Inside a rotary control switch, a cross pin turns with the handle. This part sets how far it turns and where the handle can be pulled out to lock.

Datum: the rear face of the steel plate in front of this part. Angles are from the pin's rest line, seen from the front.

- The pin is 4 × 32, centred on the axis 8 behind the datum. Pulled, it moves 6 forward.
- It must stop at 45° clockwise and 90° anticlockwise.
- Pulling must be possible only at the 90° end, and from 3° short of it. Pulled, the handle must not turn.
- A hub collar, 23 across and 19.7 long, turns inside, between the front plate and one behind this part. It needs 0.2 to 0.5 end play.
- An M5 spring plunger sticks out of the collar and turns with it. It reaches 16.2 from the axis and lies 12 to 17 behind the datum.
- Four tie rods in 5.6 mm sleeves clamp the stack at radius 23, at 45° to the rest line. The stack is 57 across.
- The stops see 6 N·m.

600 a year, indoors, greased.

Stops, a barrier and two notches on one ring are awkward to machine but simple to press, so the ring is bakelite. Its length is 20 mm, which gives the collar 0.3 end play.

A web fills the front 5.7 mm. The pin's front side lies at 6, so it passes over the web with 0.3 to spare but can't be pulled through it. Two notches, 4.3 wide and in line with the pin at 90°, let it in. They are widened by 3° so the pin finds them just short of the stop. The web's bore is 23.5, round the 23 mm collar.

Two lugs rise 5.5 from the web, to 11.2, past the pin's rear side at 10 and 0.8 short of the plunger that sweeps over them. Their flanks are set back by the pin's radius, so it stops at 45° and 90°. Each takes 6 / (2 × 0.014) = 214 N on a root of about 50 mm², some 4 MPa in shear. They also join the outer wall. The rod holes are 5.8 at their narrowest.

The part in OpenSCAD (millimetres):

```openscad
// Lock ring. z = 0 is the datum and z runs to the rear, so positive angles are clockwise seen from the front.
// Two lugs stop the lock pin at 45 degrees clockwise (close) and 90 degrees anticlockwise (lock). The web bars its pull, save at the two notches that it faces in the lock position.

$fn = 96;
eps = 0.01;

DRAFT = 0.6;
SLOPE = tan(DRAFT);
MOULDED_PLAY = 0.3;
THROW = 45;
LOCK_THROW = 90;
PULL = 6;
CORE = 57;
CHAMBER = 37;
TIE_RADIUS = 23;
SLEEVED_HOLE = 5.8;
LOCK_RING = 20;
ROTOR_PLAY = 0.3;
HUB_COLLAR = [23, LOCK_RING - ROTOR_PLAY];
LOCK_PIN = [4, 32];
LOCK_BORE = HUB_COLLAR[0] + 0.5;
LOCK_LUG = 5.5;    // the stop lugs' height
NOTCH_SPARE = 3;   // degrees short of them at which the pin still enters its notch
LOCK_WEB = PULL - ROTOR_PLAY;

free = 180 - THROW - LOCK_THROW;

function polar(radius, angle) = radius * [cos(angle), sin(angle)];

// A convex outline, extruded along +z, which narrows by the draft.
module drafted(height) {
    hull() {
        linear_extrude(eps) children();
        translate([0, 0, height - eps])
            linear_extrude(eps) offset(delta = -height * SLOPE) children();
    }
}

// A tie rod's hole, which widens both ways from waist.
module tie_hole(length, waist) {
    r = SLEEVED_HOLE / 2;
    rotate_extrude()
        polygon([
            [0, -eps],
            [r + (waist + eps) * SLOPE, -eps],
            [r, waist],
            [r + (length - waist + eps) * SLOPE, length + eps],
            [0, length + eps]
        ]);
}

// A length of the stack's wall, with the tie rods' holes, closed by a web up to waist.
module ring(length, waist) {
    inner = CHAMBER / 2;
    outer = CORE / 2;
    difference() {
        rotate_extrude()
            polygon([
                [0, 0],
                [outer, 0],
                [outer - length * SLOPE, length],
                [inner + (length - waist) * SLOPE, length],
                [inner, waist],
                [0, waist]
            ]);
        for (k = [0:3])
            rotate([0, 0, 45 + 90 * k])
                translate([TIE_RADIUS, 0, 0])
                    tie_hole(length, waist);
    }
}

// The hub's bore through the web, with the lock pin's notches.
module bore() {
    height = LOCK_WEB + 2 * eps;
    translate([0, 0, -eps]) {
        drafted(height) circle(LOCK_BORE / 2);
        for (turn = [0, NOTCH_SPARE])
            rotate([0, 0, turn])
                drafted(height)
                    offset(r = 1)
                        square([LOCK_PIN[0] + MOULDED_PLAY - 2, LOCK_PIN[1] + 3 - 2], center = true);
    }
}

module lug() {
    height = LOCK_LUG + eps;
    r = LOCK_BORE / 2 + MOULDED_PLAY;
    translate([0, 0, LOCK_WEB - eps])
        difference() {
            drafted(height)
                intersection() {
                    translate([LOCK_PIN[0] / 2 / sin(free / 2), 0])
                        polygon([[0, 0], polar(CHAMBER, -free / 2), polar(CHAMBER, free / 2)]);
                    circle(CHAMBER / 2 + 1);
                }
            translate([0, 0, -eps])
                cylinder(r1 = r - eps * SLOPE, r2 = r + (height + eps) * SLOPE, h = height + 2 * eps);
        }
}

difference() {
    ring(LOCK_RING, LOCK_WEB);
    bore();
}
for (k = [0:1])
    rotate([0, 0, THROW + free / 2 + 180 * k])
        lug();
```
